This overlay covers the control face of a laboratory machine, marks out the key groups and keeps spills away from the display.

Datum: x from the middle of the face, y up its slope, in mm.

- Face: convex, radius 1350 across x; usable to x ±168, from y -38 to 41 at the middle and -25 to 53 at the ends
- Finger scoop cut into the face: down to y 17 at x 0 and y 43 at x ±50
- Oval keys, 12.5 x 10: x 55.5 and 87 at y 16, 3.3, -9.4; one at (118.5,-9.4)
- Round key, 13: (150,16)
- Clear pane, 83 x 18, flush with the face at (-113,0), over an opening of about 74 x 9; its edge must be sealed
- Keys move 0.3 and must not rub
- Wiped with 70% ethanol
- 1,000 a year

Polyester stands the wiping. I take it 0.8 mm thick, so that it can carry scored lines and still hold together.

The keys are only 12.7 mm apart. With 0.45 mm of room round each, webs of 1.8 mm remain between the holes. A laser cuts those without pressing on them, and scores the lines in the same set-up. The lines are 0.4 mm wide and 0.3 mm deep, which leaves 0.5 mm of film. They draw three oblong fields, a ring round the round key, and a border 3 mm inside the edge.

The window is 77 x 12 mm. It clears the opening below, yet laps the pane by 3 mm all round, and that lap is the seal.

The outline is 335 mm wide and follows the face's curved edges. A dip of 75 mm radius, down to y 12, keeps it off the scoop, where fingers would peel it.

The part in CadQuery (millimetres):

```python
"""Overlay."""

import cadquery as cq

FACE_R = 1350
KEY, RUN_KEY_D, KEY_FIRST, KEY_PITCH = (12.5, 10), 13, (55.5, 16), (31.5, 12.7)
KEY_COLUMNS, KEY_ROWS = [KEY_FIRST[0] + k * KEY_PITCH[0] for k in range(4)], [KEY_FIRST[1] - k * KEY_PITCH[1] for k in range(3)]
KEYS = [(KEY_COLUMNS[c], KEY_ROWS[r]) for c, r in ((0, 0), (0, 1), (0, 2), (1, 0), (1, 1), (1, 2), (2, 2), (3, 0))]
WINDOW = (77, 12)
WINDOW_R = 2
WINDOW_X = -113
OVERLAY_T, OVERLAY_HALF, OVERLAY_TOP, OVERLAY_LOW, OVERLAY_DIP = 0.8, 167.5, (34, 46), (-30.5, -19), (12, 75)
FIELD = (17, 42)

FLAT = cq.Plane(origin=(0, 0, -30))  # the flat shapes are drawn here and extruded through the film


def film(shape, radius, thickness):
    """An extruded flat shape cut from a cylinder that lies along y, its crown at z = 0."""
    return (
        cq.Workplane("XZ", origin=(0, 60, -radius))
        .circle(radius + thickness)
        .circle(radius)
        .extrude(120)
        .intersect(shape)
    )


def overlay_outline():
    w = OVERLAY_HALF
    blank = (
        cq.Workplane(FLAT)
        .moveTo(-w, OVERLAY_LOW[1])
        .threePointArc((0, OVERLAY_LOW[0]), (w, OVERLAY_LOW[1]))
        .lineTo(w, OVERLAY_TOP[1])
        .threePointArc((0, OVERLAY_TOP[0]), (-w, OVERLAY_TOP[1]))
        .close()
        .extrude(60)
    )
    blank = blank.edges("|Z").edges(">Y").fillet(14)
    blank = blank.edges("|Z").edges("<Y").fillet(6)
    dip = cq.Workplane(FLAT).center(0, sum(OVERLAY_DIP)).circle(OVERLAY_DIP[1]).extrude(60)
    return blank.cut(dip)


def overlay_flat():
    keys = cq.Workplane(FLAT).pushPoints(KEYS[:7]).ellipse(KEY[0] / 2 + 0.45, KEY[1] / 2 + 0.45).extrude(60)
    run_key = cq.Workplane(FLAT).pushPoints(KEYS[7:]).circle(RUN_KEY_D / 2 + 0.45).extrude(60)
    window = cq.Workplane(FLAT).center(WINDOW_X, 0).rect(*WINDOW).extrude(60).edges("|Z").fillet(WINDOW_R)
    return overlay_outline().cut(keys).cut(run_key).cut(window)


def overlay_lines():
    """The border, and the fields round the keys."""
    fields = cq.Workplane(FLAT).pushPoints([(x, KEY_ROWS[1]) for x in KEY_COLUMNS[:3]])
    key_lines = (
        fields.slot2D(FIELD[1] + 0.4, FIELD[0] + 0.4, 90)
        .extrude(60)
        .cut(
            cq.Workplane(FLAT)
            .pushPoints([(x, KEY_ROWS[1]) for x in KEY_COLUMNS[:3]])
            .slot2D(FIELD[1] - 0.4, FIELD[0] - 0.4, 90)
            .extrude(60)
        )
    )
    run_line = (
        cq.Workplane(FLAT)
        .center(*KEYS[7])
        .circle(RUN_KEY_D / 2 + 3 + 0.2)
        .circle(RUN_KEY_D / 2 + 3 - 0.2)
        .extrude(60)
    )
    border = overlay_outline().faces("<Z").wires().val().offset2D(-3, "intersection")[0]
    border_line = cq.Workplane(FLAT).add(border.offset2D(0.2) + border.offset2D(-0.2)).toPending().extrude(60)
    return [key_lines, run_line, border_line]


overlay = film(overlay_flat(), FACE_R, OVERLAY_T)
for line in overlay_lines():
    groove = film(line, FACE_R + OVERLAY_T - 0.3, 1).translate((0, 0, OVERLAY_T - 0.3))
    overlay = overlay.cut(groove)

result = overlay
```
